Needed 100 times a year, this is the upper plate of a small indoor quadcopter, clamped by M2 nuts on four arm pivots at (±19.5, ±24) mm from its centre, with y forward, and carrying a 20 × 32 mm battery cell held by a 1.3 mm wide elastic band that passes its sides at x = ±14, y = 0. It must stop each rear arm when it points 45° outward and back, against 10 N pressed 24 mm from the pivot; under the plate the arm has a neck 8.8 mm across and 2.4 mm tall, and a beam whose square side lies 3 mm off its centreline, 2.1 mm deep and ending 5.3 mm from the pivot. Folded rear arms park a 7 mm motor, which rises past the plate, at (±20.76, 0), and four plugs of 3.4 × 3.1 mm below, at (±9.25, ±8.5), have to be reached from above.

The stop decides the form. I hang a lip 2.1 mm deep under each rear lobe, cleared 0.3 mm round the arm's neck. It meets the beam over 1.6 mm, about 4.4 mm from the pivot: 240 N mm gives 55 N on 3.4 mm², some 16 MPa, which PETG bears.

With lips on one face only, the plate prints on its top face without support. It is 1.5 mm thick, and its 2.2 mm pivot holes are drilled after printing, with a lead-in below where the screws enter.

One notch in each side, 8.4 mm wide and reaching in to x = 14, serves both the band and the parked motor, which has 0.7 mm clear on either side. Chevron windows, 6.4 mm long in y at 10.1 mm pitch, open the way to the plugs. The front plugs lie almost fully in a window; the rear ones are half under a bar and need tweezers. Solid pads of 3.5 mm radius stay under the nuts.

The part in CadQuery (millimetres):

```python
"""Top plate."""

import cadquery as cq

PIVOT_X, PIVOT_Y = 19.5, 24
ARM_LENGTH, ARM_ANGLE = 24, 45
PLATE_T = 1.5
PIVOT_HOLE = 2.2  # clearance for M2
LEAD_IN = 0.4  # where a screw enters
SIDE_X, LOBE_X, LOBE_Y, LOBE_SIDE_Y, LOBE_END_X, WAIST_Y = 20.6, 25.5, 30.2, 19, 14.5, 14.8
TOP_END_X, TOP_END_Y, TOP_LOBE_R = 9.5, 25.2, 6.6
NOTCH_X, NOTCH_R = 14, 4.2
LIP_H, LIP_PLAY = 2.1, 0.3
WINDOW_X, WINDOW_Y, SPINE, TAIL_SPINE = 18, 22, 5, 7.5
WINDOW_FIRST, WINDOW_PITCH, WINDOW_WIDE, WINDOWS = -15.9, 10.1, 6.4, 6  # chevrons, measured along y
RIM, NUT_PAD_R = 2.6, 3.5
ROOT_D = 10
BEAM_ROOT = 5.6
BEAM_TIP = 8
NECK_D = 8.8


def plate_quarter(end_x, end_y, lobe_r, height):
    """The front right quarter of a plate: a lobe round the pivot, with a bevel to the side and one to the end."""
    return (
        cq.Workplane("XY")
        .polyline([(0, 0), (SIDE_X, 0), (SIDE_X, WAIST_Y), (LOBE_X, LOBE_SIDE_Y), (LOBE_X, LOBE_Y), (LOBE_END_X, LOBE_Y), (end_x, end_y), (0, end_y)])
        .close()
        .extrude(height)
        .edges(">(1,1,0)")
        .fillet(lobe_r)
    )


def top_windows():
    """The right half of the chevron windows: slanted bands, kept clear of the rim, the notch and the nuts."""
    bands = cq.Workplane("XY")
    for k in range(WINDOWS):
        y, spine = WINDOW_FIRST + k * WINDOW_PITCH, SPINE if k else TAIL_SPINE
        bands = bands.polyline([(spine, y - spine), (WINDOW_X, y - WINDOW_X), (WINDOW_X, y - WINDOW_X + WINDOW_WIDE), (spine, y - spine + WINDOW_WIDE)]).close()
    return (
        bands.extrude(PLATE_T)
        .intersect(cq.Workplane("XY").rect(2 * SIDE_X, 2 * WINDOW_Y).extrude(PLATE_T))
        .cut(cq.Workplane("XY").center(NOTCH_X + NOTCH_R, 0).circle(NOTCH_R + RIM).extrude(PLATE_T))
        .cut(cq.Workplane("XY").rarray(2 * PIVOT_X, 2 * PIVOT_Y, 2, 2).circle(NUT_PAD_R).extrude(PLATE_T))
    )


# notch for the band and a folded motor's can
notch = cq.Workplane("XY").center(SIDE_X, 0).slot2D(2 * (SIDE_X - NOTCH_X), 2 * NOTCH_R).extrude(PLATE_T)
plate = (
    plate_quarter(TOP_END_X, TOP_END_Y, TOP_LOBE_R, PLATE_T)
    .cut(notch)
    .mirror("XZ", union=True)
    .cut(top_windows())
    .mirror("YZ", union=True)
)

# a lip under each rear lobe stops the open arm
arm = (
    cq.Workplane("XY", origin=(PIVOT_X, PIVOT_Y, 0))
    .transformed(rotate=(0, 0, ARM_ANGLE))
    .circle(NECK_D / 2 + LIP_PLAY)
    .extrude(-LIP_H)
    .polyline([(0, -BEAM_ROOT / 2), (ARM_LENGTH, -BEAM_TIP / 2), (ARM_LENGTH, BEAM_TIP / 2), (0, BEAM_ROOT / 2)])
    .close()
    .extrude(-LIP_H)
    .pushPoints([(ROOT_D / 2, -ROOT_D / 2)])
    .rect(ROOT_D, ROOT_D)
    .extrude(-LIP_H)
)
lips = (
    plate_quarter(TOP_END_X, TOP_END_Y, TOP_LOBE_R, -LIP_H)
    .intersect(cq.Workplane("XY", origin=(TOP_END_X, TOP_END_Y, 0)).rect(LOBE_X, ROOT_D, centered=False).extrude(-LIP_H))
    .cut(arm)
    .mirror("XZ")
    .mirror("YZ", union=True)
)

result = (
    plate.union(lips)
    .copyWorkplane(cq.Workplane("YX"))
    .rarray(2 * PIVOT_Y, 2 * PIVOT_X, 2, 2)
    .cskHole(PIVOT_HOLE, PIVOT_HOLE + 2 * LEAD_IN, 90)
)
```
